Datum: the point where the airspeed probe's axis meets the outside of a drone's nose.

- Job: hold the probe firmly behind a thin skin.
- Probe: aluminium, 12 mm across, 30 g, heated with 6 W, drooping 4° forward. It stands 230 mm out and reaches 15 mm in; its lead leaves from the inner end.
- Skin: carbon faces on a PVC foam core, 1.5 mm thick, with a 12.2 mm hole. On the centreline its outside lies 4 mm further forward at 20 mm up, and 2.5 mm further aft at 8 mm down. It ends 16 mm down.
- Camera ball: 190 mm across, centred 65 mm aft and 94 mm down, and it turns.
- A camera socket starts 27 mm aft, from 6 mm up.
- Load: 1.1 N at the probe's middle, in a 3.8 g pull-up. Rain outside.
- Twelve a year.

The skin alone would hold the probe over 1.5 mm, so the block has to add length to the bore and spread the load on the skin. One face must follow a double curve. I print it in PA12 powder, which gives that face without a mould, and bond it in.

It starts as a block 36 mm wide and 28 mm high. Its front follows the skin's inside with 0.1 mm left for glue, and its back ends level with the probe, 15 mm in. That gives about 13 mm of bore. The load of 1.1 N at some 108 mm makes 0.12 N m, or about 9 N at the back end of the bore and 10 N at the front, which also carries the load itself.

The bore is 12.2 mm, for glue round the probe, and runs right through so that the lead can leave. In the skin's hole a glass scrim in the glue keeps the aluminium off the carbon, or rain would corrode it. The glue must also stand the heater: on the ground its 6 W leave over some 87 cm² of probe, and at 10 W/m²K in still air that makes the probe 70 °C warmer than the air, or about 100 °C on a hot day. Common room-cured epoxy softens near 60 °C, so it takes one that is rated for 120 °C. PA12 melts only near 180 °C. But the skin's PVC foam softens near 80 °C, so for 15 mm round the hole carbon plies must take its place, at the same thickness. The block reaches only 8 mm below the axis, because the skin ends at 16 mm and the ball turns close behind. It makes up its height with 20 mm above.

CAD program (CadQuery, mm):

```python
"""Pitot block: it is bonded in the tip of the nose, and the probe in it.

The finished part lies upside down: X runs aft and Z down, and the brief's datum is at (50.7, 0, 34.9).
"""

import math
import cadquery as cq

FACE, CORE = 0.15, 1.2  # one ply of 125 g/m2 each side; round screws and along laps, more plies take the core's place
SKIN = CORE + 2 * FACE
BOND = 0.1  # glue line; a glass scrim in it keeps aluminium off carbon
LIFT = 0.08  # each shell's rim stands this far off the parting plane, and off its joints
UPPER, LOWER = 1, -1
PARTING_Z = 635  # one flat parting plane from nose to trailing edge
ROOT_Y = 920  # the wings' transport joint
NOSE_X, DECK_END_X = 46, 2876
BODY_ROWS = [  # x, half width (aft, the leading edge runs on into the wing); crown, flank and hump width above the parting; the same below
    (NOSE_X, 0, 0, 0, 400, 0, 0, 400),
    (120, 160, 62, 78, 400, 124, 134, 400),
    (400, 335, 172, 212, 400, 189, 205, 400),
    (800, 410, 256, 304, 400, 210, 227, 420),
    (1150, 442, 285, 330, 380, 206, 211, 450),
    (1400, 537, 294, 238, 350, 192, 162, 500),
    (1650, 811, 291, 174, 326, 169, 135, 550),
    (1950, 1655, 263, 159, 287, 134, 115, 600),
    (2250, 5000, 199, 147, 245, 101, 83, 600),
    (2560, 20000, 100, 92, 220, 55, 44, 600),
    (DECK_END_X, 60000, 0, 0, 220, 0, 0, 600),
]
FLANK_FALL = {UPPER: 0.11, LOWER: 0.42}  # share of the flank's height that is lost by the wing root
HUMP_FULL = {UPPER: 2.6, LOWER: 2}
ROOT_TRAIL_X, SWEEP_FROM_X = 2780, 2000  # the trailing edge curves forward to the wing root
BALL_X = 116
PITOT_Z = 600
PITOT_D = 12
PITOT_IN = 15
PITOT_DROOP = 4
PITOT_BLOCK = (36, 28, 8)


def steps(a, b, count):
    return [a + (b - a) * k / count for k in range(count + 1)]


def band(a, b, count):
    """Steps that close up toward both ends."""
    return [a + (b - a) * (1 - math.cos(t)) / 2 for t in steps(0, math.pi, count)]


def mix(pair, share):
    return pair[0] + (pair[1] - pair[0]) * share


def root(square):
    return math.copysign(math.sqrt(abs(square)), square)


def crossing(function, outside, inside):
    """Where the function turns positive on the way from outside to inside."""
    for _ in range(32):
        middle = (outside + inside) / 2
        outside, inside = (outside, middle) if function(middle) > 0 else (middle, inside)
    return inside


def curve(xs, ys):
    """The natural cubic spline through the points."""
    run = [b - a for a, b in zip(xs, xs[1:])]
    rate = [(b - a) / h for a, b, h in zip(ys, ys[1:], run)]
    bend = [0.0] * len(xs)
    for _ in range(60):
        for k in range(1, len(xs) - 1):
            bend[k] = (6 * (rate[k] - rate[k - 1]) - run[k - 1] * bend[k - 1] - run[k] * bend[k + 1]) / (2 * (run[k - 1] + run[k]))

    def value(x):
        k = sum(knot <= x for knot in xs[1:-1])
        t, h = x - xs[k], run[k]
        return ys[k] + t * (rate[k] - h * (2 * bend[k] + bend[k + 1]) / 6 + t * (bend[k] / 2 + t * (bend[k + 1] - bend[k]) / (6 * h)))

    return value


def spline(points):
    return cq.Edge.makeSpline([cq.Vector(*p) for p in points], parameters=list(range(len(points))))


ROW_AT = [math.sqrt(row[0] - NOSE_X) for row in BODY_ROWS]
WIDTH_CURVE = curve(ROW_AT, [row[1] / (row[1] + 1000) for row in BODY_ROWS])
HEIGHT_CURVES = {side: [curve(ROW_AT, [row[k] for row in BODY_ROWS]) for k in columns] for side, columns in ((UPPER, (2, 3, 4)), (LOWER, (5, 6, 7)))}


def half_width(x):
    share = min(WIDTH_CURVE(math.sqrt(max(x - NOSE_X, 1e-6))), 0.995)
    return 1000 * share / (1 - share)


def bare_body(x, y, side):
    if x < NOSE_X:
        return -1
    x += (DECK_END_X - ROOT_TRAIL_X) * (y / ROOT_Y) ** 4 * (max(x - SWEEP_FROM_X, 0) / (ROOT_TRAIL_X - SWEEP_FROM_X)) ** 2
    crown, flank, hump = (c(math.sqrt(x - NOSE_X)) for c in HEIGHT_CURVES[side])
    flank *= 1 - FLANK_FALL[side] * (y / ROOT_Y) ** 2
    height = flank + (crown - flank) * math.exp(-abs(y / hump) ** HUMP_FULL[side])
    return (1 - (y / half_width(x)) ** 2) * height * abs(height)


CHORDS = {bare_body: (0, 2000, 3000)}  # an x ahead of, in and behind each


def square(skin, x, y, side, depth=0):
    """The signed square of the height off the parting plane, for the surface that lies depth under the skin."""
    here = skin(x, y, side)
    if not depth:
        return here
    tilt = ((skin(x + 0.05, y, side) - skin(x - 0.05, y, side)) ** 2 + (skin(x, y + 0.05, side) - skin(x, y - 0.05, side)) ** 2) * 25
    if tilt < abs(here):
        z = root(here) - depth * math.sqrt(1 + tilt / abs(here))
        return z * abs(z)
    radius = math.sqrt(max(here + tilt, 0)) - depth
    return radius * abs(radius) - tilt


def height(skin, x, y, side, depth=0):
    return root(square(skin, x, y, side, depth))


def chord_ends(skin, y, side, depth=0):
    ahead, inside, behind = CHORDS[skin]
    return [crossing(lambda x: square(skin, x, y, side, depth), end, inside) for end in (ahead, behind)]


def half_section(skin, y, side, depth=0):
    """The spline across the chord at y, from the leading edge to the trailing edge."""
    lead, trail = chord_ends(skin, y, side, depth)
    count = 36
    xs = [mix((lead, trail), t * t * (1.6 - 0.6 * t)) for t in steps(0, 1, count)]
    return spline([(x, y, height(skin, x, y, side, depth) if 0 < k < count else 0) for k, x in enumerate(xs)])


def core(skin, ys, side, depth, skirt=15):
    """All that lies under the surface at that depth, down to below the parting plane."""
    sections = []
    for y in ys:
        top = half_section(skin, y, side, depth)
        lead, trail = top.startPoint(), top.endPoint()
        low_lead, low_trail = (cq.Vector(p.x, p.y, -skirt) for p in (lead, trail))
        sides = [cq.Edge.makeLine(a, b) for a, b in ((trail, low_trail), (low_trail, low_lead), (low_lead, lead))]
        sections.append(cq.Wire.assembleEdges([top, *sides]))
    return cq.Workplane(obj=cq.Solid.makeLoft(sections))


PITOT_X = crossing(lambda x: height(bare_body, x, 0, LOWER) + PITOT_Z - PARTING_Z, NOSE_X, BALL_X)
PITOT = cq.Plane(origin=(PITOT_X, 0, PARTING_Z - LIFT - PITOT_Z), xDir=(0, 0, -1), normal=(-1, 0, 0)).rotated((0, -PITOT_DROOP, 0))

width, high, under = PITOT_BLOCK
block = cq.Workplane(PITOT).center(-under, 0).box(high, width, 2 * PITOT_IN, centered=(False, True, True))
probe = cq.Workplane(PITOT).circle(PITOT_D / 2 + BOND).extrude(2 * PITOT_IN, both=True)

result = block.intersect(core(bare_body, band(-width, width, 6), LOWER, SKIN + BOND)).cut(probe)
```
